- Job: the wearing sole on which a 1.65 kg drone slides to a stop on grass or firm earth.
- Datum: the ground under the nose tip; distances run aft, heights up.
- Above it: two foam pads side by side, 40 wide together, glued to its inner face. They fill the space up to the belly, which is 43 high at 135, 35 from 226 to 300, and 42 at 365.
- Ahead of it: a camera ball of 29 mm radius, centred at 62 and 68 high. Stay behind 95.
- The aircraft balances at 282.
- Load: 440 N peak through the foam, landing at about 12 m/s forward speed, up to 8° nose up.
- It is a wear part, changed together with its pads.
- 100 a year, plus spares.

The foam does the springing, so this piece only has to slide, wear and spread load. PETG is tough enough for that, and a plain bent strip is enough shape.

The flat sole runs from 127 to 318, so the balance point lies over it. Over 190 × 40 mm the 440 N is only 0.058 MPa on the foam. Both ends turn up at just over 40°, the front to 20 mm high and the rear to 24, with 12 mm bends, so that grass passes under instead of catching an edge. The front tip at 101 stays clear of the camera ball.

The strip is 0.9 mm thick, two printed beads. It is printed lying on its side, which makes the beads run unbroken along the sole and round both bends; printed flat, the upturned ends would be stacks of short layers that split when they hit a stone.

The part in OpenSCAD (millimetres):

```openscad
// Belly skid. x = 0 is under the nose tip and x runs forward, so distances aft are negative; y is the height above the ground; z runs across from the skid's left edge, and the aircraft's middle is at z = 20.

$fn = 96;

sole = [[101, 20], [122, 0], [322, 0], [350, 24]];
pads = 2;
shoe = 0.9;
PAD_T = 20;
SHOE_BEND = 12;

corners = [for (p = sole) [-p[0], p[1]]];
last = len(corners) - 1;

// Unit normals of the sole's straights, pointing into the shoe
ups = [for (i = [0 : last - 1])
    let (d = corners[i + 1] - corners[i])
    [d[1], -d[0]] / norm(d)];

// The arc at a corner, so far inside the shoe
function bend(i, lift) =
    let (
        a = ups[i - 1],
        b = ups[i],
        centre = corners[i] + (a + b) / (1 + a * b) * SHOE_BEND,
        start = atan2(a[1], a[0]),
        sweep = atan2(b[1], b[0]) - start,
        steps = ceil($fn * abs(sweep) / 360)
    )
    [for (k = [0 : steps])
        let (t = start + sweep * k / steps)
        centre - (SHOE_BEND - lift) * [cos(t), sin(t)]];

// A skid's sole with its upturned ends, from front to rear, so far inside the shoe; x is along the aircraft and y up.
function skid_line(lift) = [
    corners[0] + ups[0] * lift,
    for (i = [1 : last - 1]) each bend(i, lift),
    corners[last] + ups[last - 1] * lift
];

module skid_profile() {
    outer = skid_line(0);
    inner = skid_line(shoe);
    polygon(concat(outer, [for (i = [len(inner) - 1 : -1 : 0]) inner[i]]));
}

linear_extrude(height = pads * PAD_T)
    skid_profile();
```
